This part carries the front wheel and the sensors of a driverless cart. Datum: centre line, nose (y back) and floor (z).

- It hangs under two side rails whose undersides are at z 223, on M10 bolts 210 mm either side of centre, at y 82 and 160. The bolts go in from above, with no access below.
- The swivel caster's plate, 67 wide and 77 long, meets it at z 100, centred at y 115. Four M8 bolts form a rectangle 51.5 wide and 61.5 long.
- On top stand a scanner bracket (M4 at 45 either side, y 62 and 104) and a horn, screwed from below (M5 at 69 and 145 right, y 98).
- A floor-sensor bracket lies on it at y 209, with M4 screws 120 right and 30 left.

The caster pushes up with 450 N in braking. Keep within 230 mm of the centre line. We build 300 a year.

The caster's top sits 123 mm below the rails, so I make one dropped tray: a floor, two upright walls and two flanges. It is 4 mm S235, laser cut with four bends, and needs no welded seams.

With the walls taken as hinges, half the wheel load acts 151 mm from the wall: 225 × 0.151 = 34 N m. Across the caster's bolt holes, 108 mm of the 126 mm width remains, which gives 118 N/mm², half the yield.

The flanges carry M10 weld nuts, as the bolts come from above. The M4 holes are tapped straight into the sheet. Only two 30 mm wide tongues run back to the sensor bracket, so the whole shelf need not reach y 220.

Cut edges are broken by 0.3 mm, then the shelf is powder coated with its threads bare.

The model, in build123d:

```python
"""Front shelf."""

import math
from build123d import *

SIDES = (1, -1)
CLEAR = {3: 3.4, 4: 4.5, 5: 5.5, 6: 6.6, 8: 9, 10: 11}
WELD_NUT = {6: (8, 11, 5), 8: (10.5, 14, 6.5), 10: (12.5, 17, 8)}  # DIN 929: hole, across flats, height
EDGE_BREAK = 0.3  # brushed onto the cut edges of sheet pieces over 300 long; smaller pieces are tumbled
DECK = 228
RAIL_T = 5
UNDER_RAIL = DECK - RAIL_T
BOLT_X = 210
FRONT_BOLTS_Y = (82, 160)
PLATE_T, FLANGE_X = 4, 228
SHELF_X, SHELF_Y, SHELF_Z = 179, (52, 178), 100
SHELF_TOP = SHELF_Z + PLATE_T
CASTER_Y = 115
CASTER_HOLES = [(x, y) for x in (-25.75, 25.75) for y in (-30.75, 30.75)]
SCANNER_Y = 88
SCANNER_FEET = [(x, y) for x in (-45, 45) for y in (-26, 16)]
HORN_AT = (-107, 98)
HORN_SCREWS = [(x, 0) for x in (-38, 38)]
TAPE_X = -45
HANGER_X = 75
HANGER_Y = 209
HANGER_W = 30
UNDER_MEMBER = UNDER_RAIL - PLATE_T


def outline(points, r=0):
    """A polygon, its corners rounded by r."""
    with BuildSketch() as sketch:
        Polygon(*points, align=None)
        if r:
            fillet(sketch.vertices(), r)
    return sketch.sketch


def pad(u0, u1, v0, v1, r=0):
    return outline([(u0, v0), (u1, v0), (u1, v1), (u0, v1)], r)


def bent(points, t, r=None):
    """The section of a sheet t thick that lies left of a line of points, bent to the inside radius r (t if left out)."""
    r, line = r or t, [Vector(p) for p in points]
    ways = [(b - a).normalized() for a, b in zip(line, line[1:])]
    lefts = [Vector(-w.Y, w.X) for w in (ways[0], *ways, ways[-1])]
    other = [p + (a + b) * (t / (1 + a.dot(b))) for p, a, b in zip(line, lefts, lefts[1:])]
    with BuildSketch() as sketch:
        Polygon(*line, *reversed(other), align=None)
        for p, q, a, b in zip(line[1:], other[1:], ways, ways[1:]):
            for corner, radius in zip((p, q), (r + t, r) if a.cross(b).Z > 0 else (r, r + t)):
                fillet(sketch.vertices().sort_by_distance(corner)[0], radius)
    return sketch.sketch


def along_y(sketch, y0, y1, mode=Mode.ADD):
    extrude(Plane.XZ.offset(-y0) * sketch, amount=y1 - y0, dir=(0, 1, 0), mode=mode)


def along_z(sketch, z0, z1, mode=Mode.ADD):
    extrude(Plane.XY.offset(z0) * sketch, amount=z1 - z0, dir=(0, 0, 1), mode=mode)


def holes(axis, level, points, d, depth=7):
    """Holes along an axis, reaching depth to each side of a level."""
    with Locations({"x": Plane.YZ.offset(level), "y": Plane.XZ.offset(-level), "z": Plane.XY.offset(level)}[axis]):
        with Locations(*points):
            Hole(d / 2, depth)


def break_edges(sheet, size, hole_d=0):
    """Chamfers a sheet piece's outline, its windows and its holes of hole_d on both faces; size 0 leaves them as cut."""
    if not size:
        return
    faces = sheet.faces().sort_by(SortBy.AREA, reverse=True)
    skin, rim = faces[:2], []
    for face in skin:  # both faces, followed round the bends
        for edge in face.edges():
            other = next(f for f in faces if f != face and edge in f.edges())
            if other.normal_at(edge @ 0.5).dot(face.normal_at(edge @ 0.5)) < 0.99:
                rim.append(edge)
            elif other not in skin:
                skin.append(other)
    chamfer([edge for edge in rim if not edge.is_closed or math.isclose(2 * edge.radius, hole_d)], size)


def shifted(points, du=0, dv=0):
    return [(u + du, v + dv) for u, v in points]


def both_sides(points):
    return [(side * u, v) for side in SIDES for u, v in points]


edge = EDGE_BREAK

with BuildPart() as shelf:
    line = [(-FLANGE_X, UNDER_MEMBER), (-SHELF_X, UNDER_MEMBER), (-SHELF_X, SHELF_Z), (SHELF_X, SHELF_Z), (SHELF_X, UNDER_MEMBER), (FLANGE_X, UNDER_MEMBER)]
    along_y(bent(line, PLATE_T), *SHELF_Y)
    for side in SIDES:  # tongues for the sensor bracket
        x = TAPE_X + side * HANGER_X
        along_z(pad(x - HANGER_W / 2, x + HANGER_W / 2, SHELF_Y[1] - 10, HANGER_Y + 11, 4), SHELF_Z, SHELF_TOP)
        holes("z", SHELF_Z, [(x, HANGER_Y)], 4)
    holes("z", UNDER_RAIL, both_sides([(BOLT_X, y) for y in FRONT_BOLTS_Y]), WELD_NUT[10][0])
    holes("z", SHELF_Z, shifted(CASTER_HOLES, 0, CASTER_Y), CLEAR[8])
    holes("z", SHELF_Z, shifted(SCANNER_FEET, 0, SCANNER_Y), 4)
    holes("z", SHELF_Z, shifted(HORN_SCREWS, *HORN_AT), CLEAR[5])
    break_edges(shelf, edge)

result = shelf.part
```
